A table spindle runs in an iron housing that passes through a welded box beam. The housing is bolted by a flange at the beam's front, and this part is the beam's rear wall, which steadies the housing's tail 304 mm behind that flange. From the spindle's axis, the beam's top and bottom plates have their inner faces at ±142 mm and its end plates at ±426 mm. The housing is 210 mm in diameter and slides in from the front; its tail ends 1 mm short of this wall's rear face. An overhung load can press the tail sideways with up to 50 kN. A channel 230 mm wide is welded along the rear afterwards, in stitches that keep away from the housing's bore. We make 40 beams a year, each with one such wall.

The wall has to fill the beam and hold a round housing in line with a seat 304 mm away. The first is easy: a laser-cut S235 plate, 852 × 284 × 12 mm, fits between the four neighbours and is welded all round.

The second cannot be cut beforehand, because welding moves the plate. The laser leaves the centre hole 3 mm small. The welded beam is then set on its machined front seat and the hole is bored to 210.3 mm, in line with the front bore. The 0.3 mm lets the housing slide in and still catches its tail before it can move far. The channel's edges pass 10 mm from the finished bore, so a weld beside it could pull it out of round; that is why the stitches keep away.

About 10 mm of the thickness touches the housing, so 50 kN gives 50,000/(210 × 10) = 24 MPa, and 12 mm plate is enough. Four 10 mm vents at ±200 and ±70 mm join the beam's inside to the channel.

CAD program (FreeCAD, mm):

```python
"""Beam back."""

import FreeCAD as App
import Part
from FreeCAD import Vector

SIDES = (-1, 1)  # the two signs, for x and for y


def corners(dx, dy, centre=(0, 0)):
    return [(centre[0] + i * dx, centre[1] + j * dy) for i in SIDES for j in SIDES]


SECTOR_Y = 446
END_T = 20
BEAM_Y = SECTOR_Y - END_T
BEAM_HALF = 154
BEAM_T = 12
BEAM_VENTS = corners(200, 70)
HOUSING_D = 210

HOUSING_TAIL_BORE = HOUSING_D + 0.3

plate = Part.makeBox(2 * BEAM_Y, 2 * (BEAM_HALF - BEAM_T), BEAM_T, Vector(-BEAM_Y, BEAM_T - BEAM_HALF, 0))
holes = [Part.makeCylinder(HOUSING_TAIL_BORE / 2, BEAM_T + 2, Vector(0, 0, -1))]
for x, y in BEAM_VENTS:
    holes.append(Part.makeCylinder(10 / 2, BEAM_T + 2, Vector(x, y, -1)))

result = plate.cut(holes)
Part.show(result)
```
